Design the post that stands on a mobile robot's steel deck and carries hydraulic equipment.

- Datum: the post's axis at deck level; x forward, y left, z up.
- At z = 690 it supports a plate that carries an 80 × 40 mm valve block.
- Left side: a safety block with a flat back 70 mm wide and 90 mm tall, centred at z = 538. Its two M8 screws are at z = 505 and 571, on the axis.
- Right side: the foot of an 11 kg accumulator, whose own axis is 100 mm to the right. Its two M6 screws are at x = −8, z = 118 and x = −17, z = 60.
- A snagged hose may pull 500 N sideways at the top.
- The inside cannot be reached once the post is in place.
- Dust, oil and water; 10 a year.

Flat faces matter more here than strength. I take 100 × 100 × 6 mm box tube in S355, saw it to 690 mm, and drill and tap it before it is welded to the deck and painted.

With 12 mm outside corners each face has 76 mm of flat, enough for the 70 mm safety block. A 90 mm tube with the same wall would leave the block's edges on the corner radii. The top also gives the valve's plate a broad seat.

The snagged hose makes 500 N × 690 mm = 345 N m. On about 63,000 mm³ that is between 5 and 6 MPa, so the wall is not there for bending.

It is there for the threads. Nobody can hold a nut inside, so all four screws go into holes tapped through the wall. Six millimetres gives six turns of M6 and nearly five of M8, which suits these light loads.

CAD program (CadQuery, mm):

```python
"""Column."""

import cadquery as cq

DECK_Z = 262
COLUMN_X, COLUMN_W, COLUMN_H = 158, 100, 690


def box_tube(w, h, wall, length):
    outer = cq.Workplane("XY").rect(w, h).extrude(length).edges("|Z").fillet(2 * wall)
    inner = cq.Workplane("XY").rect(w - 2 * wall, h - 2 * wall).extrude(length).edges("|Z").fillet(wall)
    return outer.cut(inner)


FOOT_BOLTS = [(x - COLUMN_X, z - DECK_Z) for x, z in ((150, 380), (141, 322))]
SAFETY_BOLTS = [(0, 800 - DECK_Z + z) for z in (-33, 33)]

column = box_tube(COLUMN_W, COLUMN_W, 6, COLUMN_H)
column = column.cut(
    cq.Workplane("XZ", origin=(0, -COLUMN_W / 2, 0)).pushPoints(FOOT_BOLTS).circle(6 / 2).extrude(-6)
)
column = column.cut(
    cq.Workplane("XZ", origin=(0, COLUMN_W / 2, 0)).pushPoints(SAFETY_BOLTS).circle(8 / 2).extrude(6)
)

result = column
```
